Holds the angle sensor of an exoskeleton's ankle over a magnet in the end of the joint's shaft. Origin: joint axis, at the level of the mounting face; z points away from the shaft.

- Mounting: a post 20 mm wide, with two M3 threads 6 mm deep, 26 mm from the axis and 8 mm apart.
- Shaft: a 14 mm boss turns about the axis and ends at z = 1.3. Its 6 mm magnet stands out to z = 2.6.
- Board: round, 22 mm across and 1.6 thick, chip toward the magnet. Its chip side must lie at z = 5.2, centred on the axis.
- Lead: 2 mm cable through a grommet made for a 4 mm hole in a 1.5 mm wall.
- Another part of the foot stands at z = 17.
- The chip needs shelter from knocks and dust, and steel close by would disturb it.
- 20 a year.

Height over the magnet is what matters, so the board gets a hard stop. The housing is a round cap, 30 mm across, open toward the shaft. Its bore is 22.4 mm up to z = 6.8 and 19.6 mm beyond. The board is glued against that step, which puts its chip side at z = 5.2, 2.6 mm from the magnet.

The cap starts at z = 2.5, so it clears the turning boss by 1.2 mm. Dust can come in through that gap, and the chip faces it: the cap alone shelters the chip from knocks, not from dust. The board's chip side therefore gets a coat of conformal lacquer before the board is glued in. The coat is non-magnetic and under 0.1 mm thick, so it stays well clear of the magnet. The board's back stays bare, so that it still sits hard against the step. A flat arm, 19 mm wide and 3 mm thick, leads to the post, and a foot 2.5 mm high brings it down to the mounting face. Two M3 screws pass through.

Sintered PA12 is non-magnetic and makes the stepped cap, arm and foot in one piece. The roof is 1.5 mm, as the grommet asks, with its hole 6.5 mm off centre. Total height is 11 mm, which leaves 6 mm for the cable to turn.

The model, in CadQuery:

```python
"""Ankle sensor housing."""

import cadquery as cq

CLEAR = {2.5: 2.9, 3: 3.4, 4: 4.5, 5: 5.5, 6: 6.6}
BOARD = 1.6
SENSOR_REACH = {"knee": 39.5, "ankle": 26}
SENSOR_FOOT = {"knee": 3, "ankle": 0}
SENSOR_SPREAD = 4
SENSOR_PAD = 2.5
SENSOR_BOARD_AT = 5.2  # the board's chip side, lacquered against dust before the board is glued in
SENSOR_TOP = 11
SENSOR_WALL = 1.5
SENSOR_LEAD = (0, -6.5)


def rect(u0, u1, v0, v1, start, end, radius):
    """A block between two heights, its upright edges rounded."""
    return (
        cq.Workplane("XY", origin=((u0 + u1) / 2, (v0 + v1) / 2, start))
        .rect(u1 - u0, v1 - v0)
        .extrude(end - start)
        .edges("|Z")
        .fillet(radius)
    )


def disc(diameter, start, end, u=0, v=0):
    return cq.Workplane("XY", origin=(u, v, start)).circle(diameter / 2).extrude(end - start)


joint = "ankle"

reach, foot = SENSOR_REACH[joint], -SENSOR_FOOT[joint]
screws = [(-SENSOR_SPREAD, reach), (SENSOR_SPREAD, reach)]

result = (
    disc(30, SENSOR_PAD, SENSOR_TOP)
    .faces(">Z")
    .edges()
    .fillet(1.5)
    .union(rect(-9.5, 9.5, 5, reach + 3.6, SENSOR_PAD, 5.5, 2))
    .union(rect(-9.5, 9.5, reach - 3.6, reach + 3.6, foot, SENSOR_PAD, 2))
    .cut(disc(22.4, SENSOR_PAD, SENSOR_BOARD_AT + BOARD))
    .cut(disc(19.6, SENSOR_PAD, SENSOR_TOP - SENSOR_WALL))
    .cut(disc(4, SENSOR_TOP - 2, SENSOR_TOP, *SENSOR_LEAD))
    .cut(
        cq.Workplane("XY", origin=(0, 0, foot))
        .pushPoints(screws)
        .circle(CLEAR[3] / 2)
        .extrude(5.5 - foot)
    )
)
```
